Motor leads pass through the hollow shaft of a reducer that spins at up to 6,000 rpm. They must never touch it.

Take the reducer's output face as zero, with plus toward the forearm. The spinning bore is 21 mm across and runs from +1 to −77 mm. Six screw heads spin with it beyond that end, to −80 mm; the circle inside them is 22 mm across. The forearm's collar is bolted to the output and turns slowly with the leads. Its floor has a 19 mm hole from +2 to +7; below +2 the hole widens to 29 mm. Your part can be held there, and can only be put in from the plus side.

Inside it run four leads of 4 mm, whose plugs measure 5 x 10 mm and must pass too. The leads twist and rub lightly as the joint turns. There is some grease about, but no coolant. We need 300 a year.

The guard has to be a thin tube that turns with the leads and reaches right through the spinning bore. I turn it from acetal rod: it is smooth against the leads, resists grease, and is springy enough to snap in. A mould would not pay at 300 a year.

The shank is 18.96 mm across, which leaves 1 mm to the spinning bore. At the bore's near end the barb's ramp narrows this to 0.7 mm. The 16 mm inside passes a plug, whose diagonal is 11.2 mm, and leaves a wall of about 1.5 mm. The tube ends at −83, 6 mm past the spinning bore and 3 mm past the screw heads, so the leads leave it clear of both.

A flange of 26 x 2 mm lies on the collar's floor. Behind the floor, a barb 0.35 mm proud of the hole snaps into the wider bore, so no screw is needed. Between them the fit is 0.08 mm tight, against rattle. The flange's mouth is chamfered by 1.5 mm for the leads, and the far end is tapered for entry. Inside, the far end is rounded by 0.5 mm: the leads rub there as the joint turns, and a square edge would chafe them.

CAD program (FreeCAD, mm):

```python
"""Long liner."""

import math

import FreeCAD as App
import Part
from FreeCAD import Vector

PLAY = 0.04
FORE_FLOOR = 7
LINER_D, LINER_BORE, LINER_FLANGE, LINER_FLANGE_T, LINER_L, LINER_BARB = 19, 16, 26, 2, (83, 80), 0.35


def turned(*outline):
    """Revolves (radius, z) corners about the z axis; a third number rounds that corner."""
    points = [Vector(p[0], 0, p[1]) for p in outline]
    arcs, starts, ends = [], [], []
    for i, p in enumerate(outline):
        corner = points[i]
        if len(p) == 2:
            arcs.append(None)
            starts.append(corner)
            ends.append(corner)
            continue
        radius = p[2]
        back = (points[i - 1] - corner).normalize()
        ahead = (points[(i + 1) % len(points)] - corner).normalize()
        half = back.getAngle(ahead) / 2
        setback = radius / math.tan(half)
        start, end = corner + back * setback, corner + ahead * setback
        middle = corner + (back + ahead).normalize() * (radius / math.sin(half) - radius)
        arcs.append(Part.Arc(start, middle, end).toShape())
        starts.append(start)
        ends.append(end)

    edges = []
    for i, arc in enumerate(arcs):
        if arc:
            edges.append(arc)
        edges.append(Part.LineSegment(ends[i], starts[(i + 1) % len(starts)]).toShape())
    face = Part.Face(Part.Wire(edges))
    return face.revolve(Vector(0, 0, 0), Vector(0, 0, 1), 360)


def liner_outline(length, floor):
    """A barb snaps in behind the floor that its flange lies on; the bore's far edge is rounded for the leads."""
    shank, tight, barb = (LINER_D - PLAY) / 2, LINER_D / 2 + 0.04, LINER_D / 2 + LINER_BARB
    outside = [(shank - 0.7, -length), (shank, 2 - length), (shank, -1.5), (barb, 1.4), (barb, 1.9), (tight, 1.9), (tight, floor), (LINER_FLANGE / 2, floor), (LINER_FLANGE / 2, floor + LINER_FLANGE_T)]
    bore = [(LINER_BORE / 2, -length, 0.5), (LINER_BORE / 2, floor + LINER_FLANGE_T - 1.5), (LINER_BORE / 2 + 1.5, floor + LINER_FLANGE_T)]
    return outside + bore[::-1]


LONG_LINER = liner_outline(LINER_L[0], FORE_FLOOR)

liner = turned(*LONG_LINER)

result = liner
Part.show(result)
```
